- Joins a bought implement wheel to the hub of a field robot's trailing front wheel.
- Datum: the hub's shoulder, 70 mm in diameter; z outward. Beyond it the hub's nose is 68 mm in diameter and 60 mm long.
- Wheel: centre bore 94 mm, disc 5 mm thick, flat at the back out to 192 mm diameter.
- Five M14 × 1.5 bolts with 60° seats on a 140 mm circle. They reach 17 mm past the back of the wheel's disc.
- The wheel must be centred by its bore and run true.
- Loads: 6 kN upward at a bump, 10 mm inside the wheel's seat, and 1 kN sideways at 360 mm radius.
- The wheel comes off for tyre repairs.
- Mud and hosing.
- One in each robot: 150 a year.

A forged flange isn't worth its die at 150 a year. I laser-cut a disc from 304 plate, weld it on the hub against the shoulder, and only then machine face, spigot and threads. They therefore run true whatever the weld does.

The spigot is 93.8 mm in diameter and 5 mm high, as deep as the wheel's disc. It centres the wheel to within 0.1 mm. The bolts clamp, and their 60° seats can shift the wheel only within that play. The flange is 172 mm across, which leaves 9 mm outside the bolt holes. At 15 mm thick it gives thread to nearly all of the bolts' reach.

The loads make 360 + 60 = 420 N m on the bolt circle, so the worst bolt pulls 2 × 420 / (5 × 0.07) = 2.4 kN. At 35 mm from the hub, on a fifth of the hub's circumference, that bends the flange to about 50 MPa.

The part in CadQuery (millimetres):

```python
"""Front flange."""

import cadquery as cq

WHEEL_PCD, WHEEL_BOLTS, WHEEL_BORE = 140, 5, 94  # 5 x 140 implement wheel
FLANGE_T = 15
FLANGE_D = 172
SPIGOT_D = WHEEL_BORE - 0.2
SPIGOT_H = 5
HUB_NOSE_D = 68

bore = HUB_NOSE_D + 0.2

spigot = (
    cq.Workplane("XY", origin=(0, 0, FLANGE_T))
    .circle(SPIGOT_D / 2)
    .extrude(SPIGOT_H)
    .faces(">Z")
    .edges()
    .chamfer(0.5)
)

result = (
    cq.Workplane("XY")
    .circle(FLANGE_D / 2)
    .extrude(FLANGE_T)
    .union(spigot)
    .cut(cq.Workplane("XY").circle(bore / 2).extrude(FLANGE_T + SPIGOT_H))
    .cut(
        cq.Workplane("XY")
        .polarArray(WHEEL_PCD / 2, 0, 360, WHEEL_BOLTS)
        .circle(14 / 2)
        .extrude(FLANGE_T)
    )
)
```
